- A straight side wall under the deck of a rotary slope mower, between its blades and the track.
- Heights run down from the deck's underside.
- It fits between the curved front and rear walls, which leave 782 mm, and lies flush with the deck's edge, 475 mm from the middle.
- Blade tips sweep a radius of 450 mm about the middle and run 93 mm down.
- A rubber skirt, slit into flaps, is screwed to the outside by eight M8 screws, 102 mm apart and 15 mm down.
- Two stiffening ribs, 40 mm deep, meet it from inside.
- Nothing is discharged on this side. Stones strike the inner face.
- Deck, ribs and end walls are mild steel.
- 800 a year.

As no cuttings leave here, the wall can be shut along its whole length. I make it 98 mm deep, 5 mm more than the blade tips, so that flaps can't be pressed inward into the cutter and stones meet steel before rubber.

It is a plain strip of 3 mm S235, 782.3 mm long, laser-cut with its eight 9 mm holes and left flat. It is welded to the deck, the ribs and both end walls. Set flush with the deck's edge, it leaves 22 mm to the blade tips; a much thicker wall would only eat into that. The lower edge has no fold, as a lip turned inward would stand close to the tips and gather wet grass.

CAD program (OpenSCAD, mm):

```openscad
// Side rim.

$fn = 96;

CLEAR_8 = 9;  // clearance hole
DECK_Z = 152;
DECK_T = 4;
DECK_W = 950;
DECK_FRONT = -550;
DECK_REAR = 644;
FRONT_R = 735;
REAR_R = 600;
FRONT_ARC = asin(DECK_W / 2 / FRONT_R);
REAR_ARC = asin(DECK_W / 2 / REAR_R);
FRONT_CORNER = DECK_FRONT + FRONT_R * (1 - cos(FRONT_ARC));
REAR_CORNER = DECK_REAR - REAR_R * (1 - cos(REAR_ARC));
RIM_T = 3;
SIDE_RIM_H = 98;
SKIRT_SCREW_Z = 133;
RIM_SIDE_L = REAR_CORNER - FRONT_CORNER - RIM_T * (cos(FRONT_ARC) + cos(REAR_ARC));
SIDE_SCREWS = [for (k = [0:7]) 102 * (k - 3.5)];

module strip(length, h, t) {
    linear_extrude(height = t)
        difference() {
            translate([-length / 2, -h])
                square([length, h]);
            for (x = SIDE_SCREWS)
                translate([x, SKIRT_SCREW_Z - DECK_Z + DECK_T])
                    circle(d = CLEAR_8);
        }
}

strip(RIM_SIDE_L, SIDE_RIM_H, RIM_T);
```
